- Hinge pin for the knuckle or middle joint of a prosthetic finger.
- Held fast in a central tongue 8 mm wide, in a reamed 3.00 mm hole.
- The moving fork turns on two flanged bronze bushes with 3.08 mm bores. Their outer faces lie 7.3 mm either side of the middle, in round recesses 6 mm across in the fork's flanks; 0.3 mm of play is wanted beyond each.
- Both bushes must be kept from creeping out. One end can take a bought M2 x 3 screw, with a head 4 mm across and 0.5 mm high.
- The next finger's side is 1.3 mm away from this finger's, whose flanks lie 8.1 mm from the middle.
- Worst load: 950 N across the knuckle pin, shared by the two bushes, in a rare pull on the fingertip.
- Replaced in the owner's workshop. 800 a year.

The pin is turned complete from 17-4 PH stainless bar, bought in condition H1150, so that no heat treatment follows. Each side of the tongue takes half of the 950 N, and on one side the threaded hole leaves only 4.0 mm² of the shank: 475 / 4.0 = 119 MPa in shear. Bending is worse. The middle of each bush's bore lies 1.75 mm out from the tongue, and the shank round the thread has a section modulus of 2.18 mm³: 475 x 1.75 / 2.18 = 381 MPa, while annealed 303 yields at about 240 MPa. A pin of 303 would bend under the worst load. The chosen bar yields at 725 MPa or more, 1.9 times the stress; a proof pull must confirm the pin.

A shank of 3.02 mm does two jobs. It presses into the 3.00 mm tongue and still runs with 0.06 mm of play in the bushes, so it needs no step. Its length is 15.2 mm, which puts head and far end 7.6 mm from the middle, each 0.3 mm clear of its bush.

The head is 5.5 mm across and only 0.8 mm thick. It stands 0.3 mm out of the finger's flank, within the 1.3 mm gap. At the other end, an M2 thread 3.7 mm deep takes the low screw, whose head finishes flush with the flank. Together they keep both bushes in. A 0.2 mm chamfer starts the press fit.

The model, in CadQuery:

```python
"""Pivot pin of 17-4 PH stainless, condition H1150, along z: z = 0 is the underside of its head, 7.6 mm from the finger's middle, and the shank points to -z."""

import cadquery as cq

PITCH = {2: 0.4, 2.5: 0.45, 3: 0.5, 4: 0.7, 5: 0.8}
TONGUE_W = 8
PIN_FIT = 3.02
PIN_HEAD = 5.5
PIN_HEAD_T = 0.8
BUSH_L = 2.7
BUSH_FLANGE_T = 0.4
TONGUE_PLAY = 0.2
HEAD_PLAY = 0.3
PIN_THREAD, PIN_DRILL = 3.7, 4.4  # a screw in the pin's end keeps pin and bushes in

BUSH_SEAT = TONGUE_W / 2 + TONGUE_PLAY + BUSH_L


def pin_profile(length, head, thick):
    r = PIN_FIT / 2
    return [(r - 0.2, -length), (r, 0.2 - length), (r, 0), (head / 2, 0), (head / 2, thick - 0.2), (head / 2 - 0.2, thick)]


def spin(corners):
    """Revolves a profile of (radius, z) about z."""
    return cq.Workplane("XZ").polyline(corners).close().revolve(360, (0, 0, 0), (0, 1, 0))


HEAD_X = BUSH_SEAT + BUSH_FLANGE_T + HEAD_PLAY
FINGER_PIN = (2 * HEAD_X, PIN_HEAD, PIN_HEAD_T)
sizes = FINGER_PIN

pin = spin([(0, -sizes[0]), *pin_profile(*sizes), (0, sizes[2])])
end = -sizes[0]
pin = pin.faces("<Z").workplane(origin=(0, 0, end)).hole(2, PIN_THREAD)

d = 2 - PITCH[2]
drill = spin([(0, end), (d / 2, end), (d / 2, end + PIN_DRILL), (0, end + PIN_DRILL + 0.3 * d)])
pin = pin.cut(drill)

result = pin
```
